Carries the push of an exoskeleton's motors to the wearer's thigh, from the outer side and from behind. Datum: the side plate's inner face, on the line from hip to knee; X forward, Y toward the other leg, Z along the leg.

- Side plate: M5 threads in two rows at Z ±36, every 12 mm along X. The cuff must be able to sit one step forward or back.
- Pad: 8 mm foam inside, its face 85 mm behind the line.
- Thighs: up to 500 mm round, 160 mm of width available.
- In front: a 50 mm strap, held by two M4 screws 24 mm apart, runs to a buckle at X 104, Y 88.
- Behind: a cloth wrap 96 mm high, held at Y 92 by M4 screws at Z ±12 and ±36, closes the inner side.
- Load: 495 N backward, at Y 88.
- 100 a year; skin and clothes touch its edges.

A single band does the job: laser-cut from 6 mm 7075, rolled, tumbled and anodised. It lies on the side plate, turns behind the thigh at a 74 mm radius and ends at Y 104, just past the wrap's screws. The rear inner face is 93 mm behind the line, which puts the pad's face at 85.

The load bends the side by 495 N × 85 mm = 42 N m. Across the countersunk screws, 96 mm high, that is about 95 MPa, far below 7075's yield. The four M5 screws lie flush under the pad.

From X 24 the band narrows to a 54 mm tongue, wide enough for the strap, and turns in by 45° so that the strap leaves along the thigh's front. Its inner radius of 48 mm is eight times the thickness, which suits rolling hard sheet. Strap holes are tapped M4, and corners have a 6 mm radius.

The part in CadQuery (millimetres):

```python
"""Thigh cuff."""

import math
import cadquery as cq

CLEAR = {3: 3.4, 4: 4.5, 5: 5.5, 6: 6.6, 8: 9, 10: 11}
SUNK_HEAD = {4: (9, 2.5), 5: (11.2, 3)}  # across, key
SHEET_CORNER = 6  # on metal that the wearer may touch


def polar(r, angle):
    return (r * math.cos(math.radians(angle)), r * math.sin(math.radians(angle)))


def grid(xs, ys):
    return [(x, y) for x in xs for y in ys]


SET_STEP = 12
CUFF_ROWS = (-36, 36)
THIGH_CUFF_HOLES = grid((-SET_STEP, SET_STEP), CUFF_ROWS)
STRAP_SPREAD = 12
THIGH_CUFF_T = 6
THIGH_CUFF_H = 96
THIGH_BACK = -99
THIGH_REACH = 104
TIP_X, TIP_TURN, TIP_LENGTH, TIP_PLATE = 58, 45, 48, 37  # the tip turns in round the front: where, how far, its length, and the strap plate's place on it
THIGH_TONGUE = ((24, 0), 54)
WRAP_Y = 92
BACK_BEND, TIP_BEND = 74, 54  # outer radii
CUFF_STRAP_HOLE = 4


def on_tip(along, inward=0):
    x, y = polar(along, TIP_TURN)
    dx, dy = polar(inward, TIP_TURN + 90)
    return (TIP_X + x + dx, y + dy)


tip_run = TIP_BEND * math.tan(math.radians(TIP_TURN / 2))
inner_back = THIGH_BACK + THIGH_CUFF_T

# The rolled band, its width along Z
blank = (
    cq.Workplane("XY")
    .moveTo(THIGH_BACK, THIGH_REACH)
    .lineTo(THIGH_BACK, BACK_BEND)
    .tangentArcPoint((THIGH_BACK + BACK_BEND, 0), relative=False)
    .lineTo(TIP_X - tip_run, 0)
    .tangentArcPoint(on_tip(tip_run), relative=False)
    .lineTo(*on_tip(TIP_LENGTH))
    .lineTo(*on_tip(TIP_LENGTH, THIGH_CUFF_T))
    .lineTo(*on_tip(tip_run, THIGH_CUFF_T))
    .tangentArcPoint((TIP_X - tip_run, THIGH_CUFF_T), relative=False)
    .lineTo(THIGH_BACK + BACK_BEND, THIGH_CUFF_T)
    .tangentArcPoint((inner_back, BACK_BEND), relative=False)
    .lineTo(inner_back, THIGH_REACH)
    .close()
    .extrude(THIGH_CUFF_H / 2, both=True)
)

# It narrows to a tongue towards the tip
tongue_start, tongue_width = THIGH_TONGUE
beside_tongue = (
    cq.Workplane("XY")
    .pushPoints([(*tongue_start, side * (THIGH_CUFF_H + tongue_width) / 2) for side in (1, -1)])
    .box(2 * THIGH_CUFF_H, 2 * THIGH_CUFF_H, THIGH_CUFF_H, centered=(False, True, True))
)
blank = blank.cut(beside_tongue)

# Corners of the sheet: the edges that run through its thickness
blank = (
    blank.edges()
    .filter(lambda e: abs(e.Length() - THIGH_CUFF_T) < 0.001)
    .fillet(SHEET_CORNER)
)

# The pair of holes under the strap plate on the tip
tip_face = cq.Plane(
    origin=(*on_tip(TIP_PLATE, THIGH_CUFF_T), 0),
    xDir=(0, 0, 1),
    normal=(*polar(1, TIP_TURN + 90), 0),
)
blank = (
    blank.copyWorkplane(cq.Workplane(tip_face))
    .pushPoints([(-STRAP_SPREAD, 0), (STRAP_SPREAD, 0)])
    .hole(CUFF_STRAP_HOLE)
)

# Two pairs of holes for the wrap at the back
blank = (
    blank.copyWorkplane(cq.Workplane("YZ", origin=(inner_back, WRAP_Y, 0)))
    .rarray(1, 2 * STRAP_SPREAD, 1, 4)
    .hole(CUFF_STRAP_HOLE)
)

# Countersunk screws from the inside
result = (
    blank.copyWorkplane(cq.Workplane("ZX", origin=(0, THIGH_CUFF_T, 0)))
    .pushPoints([(z, x) for x, z in THIGH_CUFF_HOLES])
    .cskHole(CLEAR[5], SUNK_HEAD[5][0], 90)
)
```
